- A fixed pivot standing out from one side of a steel eye, on which a link or rod swings.
- Eye: 24 thick, bore 15. The pin must not turn or creep in it.
- Datum: the eye's outer face. Next comes a 2.5 mm washer, then a 12 mm link, which may be up to 0.9 over thickness.
- The link has a dry bush or a spherical bearing, both 15 bore.
- A DIN 6799 retaining clip, size 12, keeps the link on.
- On the eye's far side there is free room 20.5 across and 3 deep.
- Worst case, on the lift's crank: the rod pushes with 12 kN at its peak.
- Five per robot, 5,000 a year.

The load hangs outside the eye, so bending governs. With the rod against its clip, its middle is 2.5 + 1.2 + 6 = 9.7 mm from the face: 12,000 × 9.7 / 330 mm³ = 353 MPa in the 15 mm section. That and the rubbing bush call for 16MnCr5, turned, case-hardened and ground.

There are two ground diameters. The seat is 15.04 and presses into the 15 mm eye over its full 24 mm. The journal is 14.98, so it passes through the eye first and then runs freely in the link's bearing.

A collar, 20 across and 2.5 thick, stops the pin at the right depth when it is pressed in, and fits the room behind the eye.

The clip's groove starts 15.7 from the eye: washer, link and 1.2 mm of play, which covers a link that is 0.9 too thick. A chamfer at the tip leads the pin in.

CAD program (build123d, mm):

```python
"""Link pin."""

from build123d import *

PLATE_T = 12
ARM_T = 24
PIN_D = 15
COLLAR = 2.5
ROLLER_W = 19


def outline(points):
    """A closed outline through (x, y) or (x, y, corner radius)."""
    if sum(a[0] * b[1] - a[1] * b[0] for a, b in zip(points, points[1:] + points[:1])) < 0:
        points = points[::-1]
    with BuildSketch() as sketch:
        Polygon(*[p[:2] for p in points], align=None)
        for x, y, r in [p for p in points if len(p) > 2 and p[2]]:
            fillet(sketch.vertices().sort_by_distance((x, y, 0))[0], r)
    return sketch.sketch


def turned(profile, mode=Mode.ADD, plane=Plane.XY):
    """Revolves (radius, z) or (radius, z, corner radius) about a plane's z."""
    revolve(plane.location * (Plane.XZ * outline(profile)), Axis(plane.origin, plane.z_dir), mode=mode)


PIN_SEAT, PIN_JOURNAL, PIN_COLLAR = PIN_D + 0.04, PIN_D - 0.02, 20
PIN_PLAY, LINK_PLAY, CLIP = 0.4, 1.2, (12, 1.3)  # DIN 6799, 12; the links keep their plate's tolerance, up to 0.9 over
ROLLER_CLIP, LINK_CLIP = COLLAR + ROLLER_W + PIN_PLAY, -ARM_T - COLLAR - PLATE_T - LINK_PLAY


def pin_profile(roller, link):
    """z = 0 is the eye's far face, on which the collar stops; the datum, the eye's outer face, is z = -24. The seat between them is pressed in; the link runs below, behind a washer. A roller would run above the collar; this pin has none."""
    seat, r, groove = PIN_SEAT / 2, PIN_JOURNAL / 2, CLIP[0] / 2

    def end(z, way):
        return [(r, z), (groove, z), (groove, z + way * (CLIP[1] + 0.05)), (r, z + way * (CLIP[1] + 0.05)), (r, z + way * 3), (r - 0.8, z + way * 3.8), (0, z + way * 3.8)]

    below = [(seat, -ARM_T), (r, -ARM_T), *end(LINK_CLIP, -1)] if link else [(seat, 1 - ARM_T), (seat - 0.8, 0.2 - ARM_T), (0, 0.2 - ARM_T)]
    above = [(r, COLLAR), *end(ROLLER_CLIP, 1)] if roller else [(0, COLLAR)]
    return [*below[::-1], (seat, 0), (PIN_COLLAR / 2, 0), (PIN_COLLAR / 2, COLLAR), *above]


roller = False
link = True

with BuildPart() as part:
    turned(pin_profile(roller, link))

result = part.part
```
